Two tilt joints in a probe positioner each have a round tongue between two cheeks. The pin is the axle, and it also squeezes the tongue against a friction washer on one cheek, so that the joint stays put when unlocked.

Positions along the pin, from the middle of the tongue:

- Lock cheek: from −8 to −17 mm in one joint and −18 in the other; reamed 10 mm. An M4 set screw comes in from the side at −12.
- Tongue: reamed 8 mm, from −4.5 to 6.7.
- Disc spring, 18 × 8.2 × 1 mm: rests on the tongue at −4.5, and is 1.2 mm high at its working force of 1230 N.
- Friction washer: bore 8.2 mm, from 7 to 8.
- Far cheek: from 8 to 17 or 18; tapped M8 × 1.

The squeeze must be adjustable from the lock cheek's side as the washer wears, and must then stay as set. Both ends should lie within 1 mm of the cheeks' faces. 300 a year.

One piece serves as axle and adjuster, so the pin has a head that slides in the lock cheek and a thread in the far one. Turning it draws the spring down without spreading the cheeks.

It is turned from 303 stainless. The head is 9.96 mm across and ends in a shoulder at −5.7 mm, which holds the spring at 1.2 mm. The shank is 7.96 mm in the 8 mm bore. Past 7.5 mm comes a 6.4 mm relief, then M8 × 1 from 9 to 17.5 mm. The relief is the weakest section: 1230 N / 32 mm² = 38 MPa.

A 1.5 mm slot in the head takes a screwdriver. The set screw lands in a neck 9.2 mm across, so the mark that it leaves stays below the sliding diameter. The neck is 4.6 mm wide, which lets the pin move along as it is reset. At 35 mm long it suits both joints, within 0.5 mm of each face.

CAD program (CadQuery, mm):

```python
"""Pivot pin. Its head slides in the lock cheek; its thread, M8 x 1, sets the drag."""

import cadquery as cq

PLAY = 0.04  # in running fits, taken off the shaft
EDGE = 0.5
THREAD_EDGE = 0.7
RELIEF = {3: (2.2, 1.1), 4: (3, 1.5), 5: (4.2, 1.1), 6: (4.4, 2), 8: (6.4, 1.5)}  # diameter and width of the relief under a shoulder
PAD_EDGE = 0.2
TONGUE_T = 14
RUB_T = 1
RUB_PLAY = 0.2
KEEPER_T = 2
DRAG_H = 1.2
DRAG_ROOM = 1.3
SLOT_W = TONGUE_T + 2 * RUB_T
PIN_D, PIN_HEAD_D, PIN_L = 8, 10, 35
PIN_SHANK_END, PIN_SLOT = 7.5, 1.5  # the thread lies beyond the shank, and a slot in the head turns it
PIN_SET_X = -12
PIN_NECK_D = 9.2
PIN_NECK_W = 4.6
STANDING = (True, True, False)


def half_section(*steps):
    """Half the section of a round piece in the XZ plane, from (diameter, z) corners, closed along the axis."""
    points = [(0, steps[0][1]), *[(d / 2, z) for d, z in steps], (0, steps[-1][1])]
    return cq.Workplane("XZ").polyline(points).close()


def land(d, z0, z1, edge0=0, edge1=0):
    """Corners of one diameter from z0 up to z1, with its chamfers."""
    low = [(d - 2 * edge0, z0), (d, z0 + edge0)] if edge0 else [(d, z0)]
    return low + ([(d, z1 - edge1), (d - 2 * edge1, z1)] if edge1 else [(d, z1)])


KEEPER_SEAT = KEEPER_T + RUB_PLAY - SLOT_W / 2
DRAG_FLOOR = KEEPER_SEAT + DRAG_ROOM
PIN_SHOULDER, PIN_THREAD = DRAG_FLOOR - DRAG_H, PIN_SHANK_END + RELIEF[PIN_D][1]
PIN_NECK = (PIN_SET_X - PIN_NECK_W / 2, PIN_SET_X + PIN_NECK_W / 2)
PIN_OUTLINE = [
    *land(PIN_HEAD_D - PLAY, -PIN_L / 2, PIN_NECK[0], EDGE),
    *land(PIN_NECK_D, *PIN_NECK),
    *land(PIN_HEAD_D - PLAY, PIN_NECK[1], PIN_SHOULDER, 0, PAD_EDGE),
    *land(PIN_D - PLAY, PIN_SHOULDER, PIN_SHANK_END),
    *land(RELIEF[PIN_D][0], PIN_SHANK_END, PIN_THREAD),
    *land(PIN_D, PIN_THREAD, PIN_L / 2, 0, THREAD_EDGE),
]

slot = cq.Workplane("XY", origin=(0, 0, -PIN_L / 2)).box(PIN_SLOT, PIN_HEAD_D + 1, PIN_SLOT, centered=STANDING)
pin = half_section(*PIN_OUTLINE).revolve(360, (0, 0, 0), (0, 1, 0)).cut(slot)

result = pin
```
